Under the pole shelf of a circuit breaker, each of three rockers turns on a 16 mm pin held by a pair of these supports, one on each side, so 9,000 are needed a year. Measured from the pin's axis, the shelf's flat underside lies 30 mm above and begins 13 mm in front, the floor lies 30 mm below, and an access opening in the floor begins 31 mm behind; the rocker's outer faces are 33.2 mm apart and must run free between the pair. The rocker pushes its pin down with 4.3 kN when the breaker is closed, half of it on each support, with a blow at every one of 10,000 operations.

Each support carries about 2.2 kN downward, and the shelf above is the stiff member, so the rib hangs from it by a weld along its top edge.

A plain rectangle does the job: 38 mm long, 60 mm high, cut by laser from 5 mm S235. It starts 14 mm in front of the pin, about where the shelf becomes flat, and ends 24 mm behind it, 7 mm short of the opening. It reaches down to the floor.

The pin presses on the hole with 2,160 N / (16 × 5 mm) = 27 MPa, low for mild steel. The narrowest place is the 6 mm in front of the hole. If it took half the load, it would see 36 MPa.

The hole is cut undersize and reamed together with its partner after welding, because weld shrinkage would otherwise put the two out of line.

The model, in OpenSCAD:

```openscad
// Shelf rib.
// Hangs a rocker's pivot from the pole shelf.

$fn = 96;

SHEET = 4;
FLOOR_Z = 52;
SHELF_Z = 120;
PARTITION_END = 240;
RIB_T = 5;
ROCKER = [216, 86];
PIVOT_D = 16;

eps = 0.01;

// A rectangle from corner (u0, v0) to corner (u1, v1).
module patch(u0, u1, v0, v1) {
    translate([u0, v0])
        square([u1 - u0, v1 - v0]);
}

module shelf_rib() {
    difference() {
        linear_extrude(RIB_T)
            patch(-14, PARTITION_END - ROCKER[0],
                  FLOOR_Z + SHEET - ROCKER[1], SHELF_Z - SHEET - ROCKER[1]);
        translate([0, 0, -eps])
            cylinder(d = PIVOT_D, h = RIB_T + 2 * eps);
    }
}

shelf_rib();
```
